Two of this piece, back to back, make the free-running wheel at the end of a small robot's track. Datum: the wheel's axis and the plane where the two meet.

- Track: links rest at radius 23.76 and need support from about 9 to 16 each side of the plane. Guide horns reach to 8 each side, in to radius 18.9, and must be held sideways.
- Each piece holds a ball bearing 4 x 13 x 5. A spacer, 8 across and 5 long, lies between the inner rings. The axle screw clamps these rings and must put no load on the balls.
- A cover, 42 across, seats at 16.4. Its three pegs, 2 mm over their ribs, stand on radius 12 and reach in to 7.7.
- Three pan-head screws for plastics, 2.2 x 9.5, hold the two pieces together, all driven from the wheel's outer side. Their heads are 4.2 across and 1.8 high.
- Load: 26 N radial on the wheel.
- Fluff and grit, indoors.
- Assembly with a screwdriver and an arbor press.
- 16,000 a year, from one tool without side action.

One tool has to make both sides, so the piece must mate with its own copy. Three screw posts stand 36 degrees to one side of the peg sockets and three screw wells 36 degrees to the other. Turned over, each post meets a well. A 3.8 mm spigot on the post enters the well's underside and centres the pair.

ABS in a two-plate mould suits the light load, with walls of 1.3 mm. The tyre is 23.7 mm in radius and runs from 8.5 to 18, so the horns have 0.5 mm of side play.

The bearing's seat is 13.1 mm with six crush ribs that close it to 12.8, so the mould's scatter doesn't decide the grip. Its shoulder is 2.3 mm from the meeting plane. Two shoulders are thus 4.6 apart against a 5 mm spacer, and one bearing stands 0.4 off its shoulder when the axle is clamped. An 8.6 mm bore keeps the spacer in line. The cover lies in a 43.2 mm recess.

CAD program (build123d, mm):

```python
"""Idler half."""

import math
from build123d import *

PITCH = 8
KNUCKLE_R = 1.5
TEETH = 20
SEAT_R = PITCH / 2 / math.tan(math.pi / TEETH) - KNUCKLE_R  # inner face of a link that lies on a wheel
DRAFT, INSIDE_R = 1, 0.6  # of the mouldings
LEAD_IN = 0.4
IDLER_R, TYRE_Z, TYRE_EDGE = SEAT_R - 0.05, (8.5, 18), 0.6
FACE_R = 21
FACE_SEAT = 16.4
FACE_PLAY = 0.6  # the pegs centre the face; the recess clears the gate's stub on its edge
PEGS = 3
PEG_R = 12
SOCKET_D, SOCKET_BORE, SOCKET_END = 4.2, 1.9, 7.5  # round sockets in the dish crush the pegs' ribs
IDLER_WALL = 1.3
IDLER_HUB_R, IDLER_HUB_H, IDLER_BORE_R = 8.5, 8, 5.4
HUB_SCREWS, HUB_SCREW_R, HUB_SCREW_ANGLE = 3, 10.5, 36  # posts at this angle from the pegs, wells as far the other way
POST_D, POST_BORE = 5.2, 1.8
WELL_D, WELL_BORE, WELL_FLOOR, WELL_HOLE = 6.8, 4.6, 2.3, 2.4
SPIGOT_D, SPIGOT_H, SPIGOT_PLAY = 3.8, 0.8, 0.15  # the posts' ends centre and clock the halves
BEARING_D = 13
SEAT_PLAY = 0.1
BEARING_GRIP = 4.2
RIBS, RIB_D, RIB_PRESS = 6, 1, 0.2  # crush ribs grip the outer ring
SPACER_D, SPACER_L = 8, 5
BEARING_FLOAT = 0.4  # the inboard bearing locates the wheel; the outboard one stands this far off its shoulder, so that the axle screw loads no balls
SPACER_PLAY, SHOULDER_H = 0.6, 0.5  # the hub's bore keeps the spacer in line for the axle screw, and clears the inner rings
SHOULDER_Z = (SPACER_L - BEARING_FLOAT) / 2
UP = (Align.CENTER, Align.CENTER, Align.MIN)
DOWN = (Align.CENTER, Align.CENTER, Align.MAX)
SLOPE = math.tan(math.radians(DRAFT))


def outline(*points):
    """A polygon through the points, whichever way round they run."""
    area = sum(a[0] * b[1] - b[0] * a[1] for a, b in zip(points, points[1:] + points[:1]))
    with BuildSketch(mode=Mode.PRIVATE) as sketch:
        Polygon(*(points if area > 0 else points[::-1]), align=None)
    return sketch.sketch


def corners(sketch, *points):
    """The sketch's vertices at these points."""
    return [v for v in sketch.vertices() if any(math.dist((v.X, v.Y), point) < 0.01 for point in points)]


def turned(*points):
    """The body that a section of (radius, z) points sweeps about z."""
    with BuildPart(mode=Mode.PRIVATE) as body:
        revolve(Plane.YZ * outline(*points), Axis.Z)
    return body.part


seat_r, seat_z, pilot_r = (BEARING_D + SEAT_PLAY) / 2, SHOULDER_Z, (SPACER_D + SPACER_PLAY) / 2
lean, tyre_in = SLOPE * (TYRE_Z[1] - TYRE_Z[0]), IDLER_R - IDLER_WALL
dish_edge, dish_root = (FACE_R - 1, FACE_SEAT), (IDLER_HUB_R + 0.5, IDLER_HUB_H)
hub_corner, tyre_corner = (IDLER_HUB_R, IDLER_HUB_H - IDLER_WALL), (tyre_in - lean, FACE_SEAT - IDLER_WALL)
recess_r = FACE_R + FACE_PLAY
# sockets for the face's pegs, and the screws' posts and wells, all hanging from the dish
with BuildPart() as bosses:
    for count, radius, angle, d, z in ((PEGS, PEG_R, 0, SOCKET_D, SOCKET_END), (HUB_SCREWS, HUB_SCREW_R, HUB_SCREW_ANGLE, POST_D, 0),
                                       (HUB_SCREWS, HUB_SCREW_R, -HUB_SCREW_ANGLE, WELL_D, 0)):
        with Locations((0, 0, z)), PolarLocations(radius, count, angle):
            Cone(d / 2, d / 2 + SLOPE * FACE_SEAT, FACE_SEAT, align=UP)
    with Locations((0, 0, -IDLER_WALL / 2)):
        add(turned((seat_r + 1, 0), (dish_edge[0], 0), dish_edge, dish_root, (seat_r + 1, IDLER_HUB_H)), mode=Mode.INTERSECT)
with BuildPart() as half:
    with BuildSketch(Plane.XZ) as section:
        Polygon((pilot_r + LEAD_IN, 0), (IDLER_HUB_R - lean, 0), hub_corner, (dish_root[0] + 0.8, hub_corner[1] + 0.3),
                (FACE_R - 0.4, tyre_corner[1]), tyre_corner, (tyre_in, TYRE_Z[0]), (IDLER_R - lean, TYRE_Z[0]),
                (IDLER_R, TYRE_Z[1] - TYRE_EDGE), (IDLER_R - TYRE_EDGE, TYRE_Z[1]), (recess_r, TYRE_Z[1]), (recess_r, FACE_SEAT),
                dish_edge, dish_root, (seat_r + LEAD_IN, IDLER_HUB_H), (seat_r + lean / 3, IDLER_HUB_H - LEAD_IN), (seat_r, seat_z), (IDLER_BORE_R, seat_z),
                (IDLER_BORE_R, seat_z - SHOULDER_H), (pilot_r, seat_z - SHOULDER_H), (pilot_r, LEAD_IN), align=None)
        fillet(corners(section, hub_corner, tyre_corner), INSIDE_R)
    revolve(axis=Axis.Z)
    add(bosses.part)
    with PolarLocations(PEG_R, PEGS):
        Cylinder(SOCKET_BORE / 2, FACE_SEAT, align=UP, mode=Mode.SUBTRACT)
    # crush ribs in the bearing's seat
    rib_top = RIB_D / 2 - SLOPE / 2 * BEARING_GRIP
    with Locations((0, 0, seat_z)), PolarLocations((BEARING_D - RIB_PRESS + RIB_D) / 2, RIBS, 180 / RIBS):
        Cone(RIB_D / 2, rib_top, BEARING_GRIP, align=UP)
        with Locations((0, 0, BEARING_GRIP)):
            Cone(rib_top, RIB_D / 5, RIB_D * 2 / 3, align=UP)
    # each post ends in a spigot, which enters the underside of a well
    with PolarLocations(HUB_SCREW_R, HUB_SCREWS, HUB_SCREW_ANGLE):
        Cylinder(SPIGOT_D / 2, SPIGOT_H, align=DOWN)
    chamfer(half.edges().group_by(Axis.Z)[0], LEAD_IN * 3 / 4)
    with Locations((0, 0, -SPIGOT_H)), PolarLocations(HUB_SCREW_R, HUB_SCREWS, HUB_SCREW_ANGLE):
        Cone(POST_BORE / 2, POST_BORE / 2 - SLOPE / 2 * FACE_SEAT, FACE_SEAT, align=UP, mode=Mode.SUBTRACT)
    with PolarLocations(HUB_SCREW_R, HUB_SCREWS, -HUB_SCREW_ANGLE):
        Cylinder((SPIGOT_D + SPIGOT_PLAY) / 2, SPIGOT_H + SPIGOT_PLAY, align=UP, mode=Mode.SUBTRACT)
        Cylinder(WELL_HOLE / 2, WELL_FLOOR, align=UP, mode=Mode.SUBTRACT)
        with Locations((0, 0, WELL_FLOOR)):
            Cone(WELL_BORE / 2, WELL_BORE / 2 + SLOPE * FACE_SEAT, FACE_SEAT, align=UP, mode=Mode.SUBTRACT)

result = half.part
```
